The user straps a 0.9 kg battery on the top deck of a quadcopter. Something must lie between the two that stops the battery from sliding and keeps it off the screws.

- The deck is a flat carbon plate, 26 mm wide at its narrowest.
- Button screw heads, 5.7 mm across and 1.65 mm high, stand at 9.75 mm either side of the centre line, in two pairs 70 mm apart along it. The battery lies over them.
- The strap passes round plate and battery.
- The battery is changed several times a day, in dry weather.
- Yearly need: 20,000.

Grip and height decide this part. EPDM sheet 2 mm thick stands 0.35 mm above the 1.65 mm screw heads, so the battery rests on rubber. That margin is small, and a very tight strap could use it up.

The pad is 25 x 60 mm. It leaves 0.5 mm of deck on each side at the narrowest place, so no edge hangs over for the strap to peel. Its length stays between the two pairs of screw heads, which leave about 64 mm.

The sheet comes self-adhesive and finely ribbed, with grooves 0.15 mm deep along its length. A steel-rule die cuts the outline in one stroke. The corners have a 1.5 mm radius, since a sharp corner lifts first.

CAD program (build123d, mm):

```python
"""Battery pad."""

from build123d import *

DOWN = (Align.CENTER, Align.CENTER, Align.MAX)
PAD_SIZE = (25, 60)
PAD_T = 2
PAD_R = 1.5
PAD_GROOVES, PAD_GROOVE_PITCH, PAD_GROOVE = 17, 1.3, (0.5, 0.15)

with BuildPart() as pad:
    with BuildSketch():
        RectangleRounded(*PAD_SIZE, PAD_R)
    extrude(amount=PAD_T)
    with Locations((0, 0, PAD_T)), GridLocations(PAD_GROOVE_PITCH, 1, PAD_GROOVES, 1):  # the sheet is sold finely ribbed
        Box(PAD_GROOVE[0], PAD_SIZE[1], PAD_GROOVE[1], align=DOWN, mode=Mode.SUBTRACT)

result = pad.part
```
